- One of two side supports that hold a camera shelf above a rover's deck.
- Datum: the front deck screw, at the deck's top face. Distances run rearward and up.
- Deck: M3 screws come up at 0 and 48 mm and reach 10 mm past its top.
- Shelf: its underside is at 128 mm. M3 screws come down at 72 and 90 mm and reach 10 mm below it. The shelf runs from 45 to 107 mm.
- Load: camera and shelf weigh 0.75 kg together, shared by the two supports, and centre 77 mm back and 140 mm up. The rover starts, stops and bumps into heaps. Nobody lifts it by the shelf.
- The supports should hide as little as possible of the equipment between them.
- 20 a year, for indoor use.

The shelf's screws lie well behind the deck's, so the support has to lean back. A flat plate standing fore and aft does that with four straight cuts, and is stiff in the direction in which the rover brakes and bumps. Clear acrylic keeps the equipment in view.

The foot is 80 mm long, from 16 mm ahead of the front screw to 64 mm behind it. The head is 56 mm long. The load centres 13 mm behind the foot, so the front screw has to hold it down, but at rest 3.7 x 13 / 64 is under 1 N. A jolt of 3 g adds 3 x 3.7 x 140 / 64, about 24 N, which is still little for 10 mm of M3 thread in acrylic.

The screws go straight into the plate's edges, which saves brackets. In 6 mm sheet an M3 thread has 1.5 mm of wall on each side, so the holes are drilled and tapped with care: 12 mm of thread for the 10 mm that enters. Sideways the plate is only 6 mm thick, and a hard knock from the side is its weak case.

The model, in FreeCAD:

```python
"""Upright. Drawn flat: x runs to the rear of the rover, y up. The front deck screw is at x = 245; y = 0 is the deck's top face."""

import FreeCAD as App
import Part
from FreeCAD import Vector

Y = Vector(0, 1, 0)
Z = Vector(0, 0, 1)
PITCH = {2.5: 0.45, 3: 0.5, 4: 0.7, 5: 0.8, 6: 1.0}
SHEET = 6
UPRIGHT_H = 128
UPRIGHT_FOOT = (229, 309)
UPRIGHT_HEAD = (293, 349)
FOOT_SCREWS, HEAD_SCREWS, EDGE_THREAD, EDGE_DRILL = (245, 293), (317, 335), 12, 14


def outline(points):
    points = [Vector(x, y, 0) for x, y in points]
    return Part.Face(Part.makePolygon(points + points[:1]))


def tapped_hole(d, thread, drill):
    """A blind tapped hole that enters at z = 0 and goes down."""
    core = d - PITCH[d]
    hole = Part.makeCylinder(d / 2, thread, Vector(0, 0, 0), -Z)
    bore = Part.makeCylinder(core / 2, drill - thread, Vector(0, 0, -thread), -Z)
    tip = Part.makeCone(core / 2, 0, 0.3 * core, Vector(0, 0, -drill), -Z)
    return hole.multiFuse([bore, tip]).removeSplitter()


def at(origin, z_dir=Z):
    return App.Placement(Vector(*origin), App.Rotation(Z, z_dir))


upright = outline([(UPRIGHT_FOOT[0], 0), (UPRIGHT_FOOT[1], 0), (UPRIGHT_HEAD[1], UPRIGHT_H), (UPRIGHT_HEAD[0], UPRIGHT_H)]).extrude(Z * SHEET)
places = [at((x, 0, SHEET / 2), -Y) for x in FOOT_SCREWS] + [at((x, UPRIGHT_H, SHEET / 2), Y) for x in HEAD_SCREWS]
hole = tapped_hole(3, EDGE_THREAD, EDGE_DRILL)
for place in places:
    upright = upright.cut(hole.transformed(place.toMatrix()))

result = upright
Part.show(result)
```
